- Closes the open end of a small gearmotor's square plastic case and keeps a circuit board from being pulled out with its plugs.
- Datum: centre of the open end; depth counts inward. The opening is 26 x 26 mm and narrows slightly inward.
- The board's near face is at depth 7; ribs back it from behind.
- Windows for fastening, 4.9 mm wide, run from depth 5.3 to 7.3 in the walls at y = ±13, centred at x = ±3.2.
- Two sockets with 4.3 mm flanges end flush at x = -9.5, y = ±10.7. A connector, 8.2 x 4.4 mm, passes out at x = 0, y = 8.
- A 10 mm magnet spins on the axis between depths 2.4 and 4.9.
- Pull on a plug: about 10 N.
- Fitted once, without tools or screws. 20,000 a year.

The cap is a 1.6 mm plate, 25.76 mm square, that drops into the opening with 0.12 mm play per side. Four posts reach down to depth 7 and hold the board against its ribs. They stand at x = ±10.5 and y = ±5.5, clear of the magnet, which has 0.8 mm to the plate.

Four latches snap into the windows. Each is 0.9 mm thick and bends about 0.4 mm over 3.8 mm as it goes in, roughly 3.5 % strain. Acetal takes that for a single fitting; a stiffer plastic might crack.

The socket openings are notches that run out to the edge, because a closed hole with play round the flange would break through it. The connector gets a plain rectangular opening. In the injection mould the parting steps up to the latches, so their catches need no slides.

The part in OpenSCAD (millimetres):

```openscad
// Motor cap. Closes the case round the sockets and holds the encoder board on the ribs.
// The case's open end lies at z = -60, and depth counts from there toward +z.

$fn = 96;
eps = 0.01;

SHUT_OFF = 4;  // lean of the faces at which two mould halves meet
CASE = 30;
CASE_L = 60;
CASE_WALL = 2;
CASE_ROOM = CASE - 2 * CASE_WALL;
LATCH_X = 3.2;
LATCH_W = 4.4;
LATCH_T = 0.9;
LATCH_Z = -54.6;
LATCH_H = 1.4;
ENCODER_Z = -53;
CAP_W = CASE_ROOM - 0.24;
CAP_T = 1.6;
MOTOR_SOCKETS = [[-9.5, 10.7], [-9.5, -10.7]];
CAP_POSTS = [21, 11];  // pitches of the four posts that press on the encoder board's near face
ENCODER_PLUG = [7.8, 4.4, 14];
ENCODER_PLUG_Y = 8;
SOCKET_FLANGE = 4.3;
SOCKET_WAY = SOCKET_FLANGE + 0.4;
BOX = 90;

inner = -CASE_L + CAP_T;
half = CAP_W / 2;

// A long bar along y that stands on z and narrows upward.
module tapered_bar(width, z, height) {
    top = width / 2 - height * tan(SHUT_OFF);
    translate([0, 0, z])
        rotate([90, 0, 0])
            linear_extrude(2 * BOX, center = true)
                polygon([[-width / 2, 0], [width / 2, 0], [top, height], [-top, height]]);
}

module latch_widths() {
    for (x = [-LATCH_X, LATCH_X])
        translate([x, 0, 0])
            tapered_bar(LATCH_W + 0.5, inner - eps, ENCODER_Z - inner + eps);
}

module latch_profile() {
    barb = [
        [half, LATCH_Z],
        [half + 0.45, LATCH_Z],
        [half + 0.45, LATCH_Z + 0.3],
        [half - 0.1, LATCH_Z + LATCH_H]
    ];
    polygon(concat(
        [[half - LATCH_T, inner - eps], [half, inner - eps]],
        barb,
        [[half - LATCH_T + 0.1, LATCH_Z + LATCH_H]]
    ));
}

module latches() {
    intersection() {
        for (side = [0, 1])
            mirror([0, side, 0])
                rotate([90, 0, 90])
                    linear_extrude(2 * half, center = true)
                        latch_profile();
        latch_widths();
    }
}

module posts() {
    height = ENCODER_Z - inner;
    for (x = [-1, 1], y = [-1, 1])
        translate([x * CAP_POSTS[0] / 2, y * CAP_POSTS[1] / 2, inner - eps])
            cylinder(h = height + eps, r1 = 1.2, r2 = 1.2 - height * tan(1));
}

module plate() {
    difference() {
        translate([-half, -half, -CASE_L])
            cube([2 * half, 2 * half, CAP_T]);

        // notches, open to the case's wall
        translate([0, 0, -CASE_L - eps])
            linear_extrude(CAP_T + 2 * eps)
                for (p = MOTOR_SOCKETS)
                    hull() {
                        translate([p[0], sign(p[1]) * (half + eps)]) circle(d = SOCKET_WAY);
                        translate(p) circle(d = SOCKET_WAY);
                    }

        translate([0, ENCODER_PLUG_Y, -CASE_L + CAP_T / 2])
            cube([ENCODER_PLUG[0] + 0.6, ENCODER_PLUG[1] + 0.6, CAP_T + 2 * eps], center = true);
    }
}

union() {
    plate();
    posts();
    latches();
}
```
